An outdoor industrial plug is locked to its socket by a ring that the user turns with a gloved hand, at about 3 N m. Design that ring; we need 200,000 a year.

Measure along the axis from the plug's contact floor, forward positive. The socket takes a ring of about 76.5 mm bore with two opposed lugs, 21 mm wide and 68.5 mm apart. Its 3° ramps bear on the lugs' rear faces between 8.3 and 9.3 mm. The ring must draw the plug forward by the back of a 68 mm flange, at −6 mm. It turns on a nose 56.4 mm across, ahead of a fixed collar at −9.2 mm. The flange unscrews from the nose, so the ring goes on before the two are joined. It must spin freely when off the socket.

Worst load along the axis is 350 N. Keep it within 100 mm across. It will be dropped and left in the rain.

The ring has to be tough more than exact, so it is moulded in unfilled PA6. An inward lip 2.8 mm thick sits between flange and collar with 0.2 mm on each side, and clears the nose by 0.3 mm all round.

Each lug carries 175 N. At its thin end it is 2.4 mm thick; loaded at the tip, 175 × 4 mm on 21 × 2.4 mm gives 35 MPa, below the roughly 45 MPa at which conditioned nylon yields. The lip sees about 13 MPa at its root.

The ramps face backward, behind the lugs. Two windows through the lip let fingers of the mould reach them, so the tool needs only a straight pull.

Eight drafted ribs, about 2 mm high, give the glove its hold. They bring the ring to 86.6 mm across, with a wall of about 3 mm between them.

The model, in FreeCAD:

```python
"""Bayonet ring."""

import math

import FreeCAD as App
import Part
from FreeCAD import Vector

DRAFT = 0.6
PLAY = 0.2
EDGE_R = 0.6
FLANGE_Z = -6
RING_FRONT, RING_BACK, RING_RIM_T = 11.7, -9, 3.7
RING_R, RING_RIM_R, RING_BORE_R = 41.2, 43.3, 38.25
LUG_R, LUG_W, LUG_T, LUG_NOSE_T, LUG_RAMP_L = 34.25, 21, 3.4, 2.4, 18
RIBS, RIB_FLANK, RING_RIB_W = 8, 20, 4.4
NOSE_R = 28.2

ORIGIN, AXIS = Vector(0, 0, 0), Vector(0, 0, 1)


def lean(length, angle=DRAFT):
    return abs(length) * math.tan(math.radians(angle))


def polygon(points):
    return Part.makePolygon(points + points[:1])


def section(points, rounds=()):
    """A half section (r, z) about the axis; rounds: (r, z, radius) at its corners."""
    corners = [Vector(r, 0, z) for r, z in points]
    radii = {}
    for r, z, radius in rounds:
        nearest = min(range(len(corners)), key=lambda i: corners[i].distanceToPoint(Vector(r, 0, z)))
        radii[nearest] = radius

    arcs, ends = {}, []
    for i, corner in enumerate(corners):
        if i not in radii:
            ends.append((corner, corner))
            continue
        radius = radii[i]
        before = (corners[i - 1] - corner).normalize()
        after = (corners[(i + 1) % len(corners)] - corner).normalize()
        half = before.getAngle(after) / 2
        setback = radius / math.tan(half)
        start, end = corner + before * setback, corner + after * setback
        middle = corner + (before + after).normalize() * (radius / math.sin(half) - radius)
        arcs[i] = Part.Arc(start, middle, end).toShape()
        ends.append((start, end))

    edges = []
    for i in range(len(corners)):
        edges.append(Part.LineSegment(ends[i - 1][1], ends[i][0]).toShape())
        if i in arcs:
            edges.append(arcs[i])
    return Part.Face(Part.Wire(edges))


def flutes(front, back, root_r, top_r, width):
    """The hollows between grip ribs, open to the back."""
    foot, crest = width / 2 + lean(top_r - root_r + 1, RIB_FLANK), width / 2 - lean(2, RIB_FLANK)
    hollows = section([(root_r, front), (top_r + 1, front), (top_r + 1, back),
                       (root_r - lean(front - back), back)]).revolve(ORIGIN, AXIS, 360)
    # The drafted flanks narrow each rib towards the back
    narrowing = lean(front - back) / math.cos(math.radians(RIB_FLANK))
    profiles = []
    for z, inset in ((front, 0), (back, narrowing)):
        profiles.append(polygon([
            Vector(root_r - 1, -foot + inset, z), Vector(top_r + 2, -crest + inset, z),
            Vector(top_r + 2, crest - inset, z), Vector(root_r - 1, foot - inset, z)]))
    rib = Part.makeLoft(profiles, True, True)
    return hollows.cut([rib.rotated(ORIGIN, AXIS, i * 360 / RIBS) for i in range(RIBS)])


def lug_room():
    """The room behind the lug on +x, out through a window in the ring's lip."""
    profile = section([(LUG_R, RING_FRONT), (RING_BORE_R, RING_FRONT),
                       (RING_BORE_R + lean(RING_FRONT - RING_BACK), RING_BACK), (LUG_R - 0.6, RING_BACK)])
    room = profile.rotated(ORIGIN, AXIS, -90).revolve(ORIGIN, AXIS, 180)
    outline = polygon([
        Vector(0, -LUG_W / 2 - 0.6, RING_BACK), Vector(0, LUG_W / 2 + 0.6, RING_BACK),
        Vector(0, LUG_W / 2, RING_FRONT - LUG_NOSE_T),
        Vector(0, LUG_W / 2 - LUG_RAMP_L, RING_FRONT - LUG_T), Vector(0, -LUG_W / 2, RING_FRONT - LUG_T)])
    return room.common(Part.Face(outline).extrude(Vector(RING_R, 0, 0)))


lip_z, lip_r, back_r = FLANGE_Z - PLAY, NOSE_R + 0.3, RING_RIM_R - lean(RING_FRONT - RING_BACK)
profile = section([(RING_BORE_R, RING_FRONT), (RING_RIM_R, RING_FRONT), (back_r, RING_BACK), (lip_r, RING_BACK), (lip_r, lip_z),
                   (RING_BORE_R - lean(RING_FRONT - lip_z), lip_z)],
                  [(RING_RIM_R, RING_FRONT, EDGE_R), (back_r, RING_BACK, 1.8), (RING_BORE_R, lip_z, 1)])
# The seam lies between two ribs and within a lug's window
ring = profile.rotated(ORIGIN, AXIS, 10).revolve(ORIGIN, AXIS, 360)
ring = ring.cut(flutes(RING_FRONT - RING_RIM_T, RING_BACK, RING_R, RING_RIM_R, RING_RIB_W))

# Lugs; the room behind each leaves its ramp
lugs = Part.makeBox(2 * RING_BORE_R + 2, LUG_W, LUG_T, Vector(-RING_BORE_R - 1, -LUG_W / 2, RING_FRONT - LUG_T))
lugs = lugs.cut(Part.makeCylinder(LUG_R, LUG_T, Vector(0, 0, RING_FRONT - LUG_T)))
ring = ring.fuse(lugs).removeSplitter()
room = lug_room()
ring = ring.cut([room, room.rotated(ORIGIN, AXIS, 180)])

result = ring.removeSplitter()
Part.show(result)
```
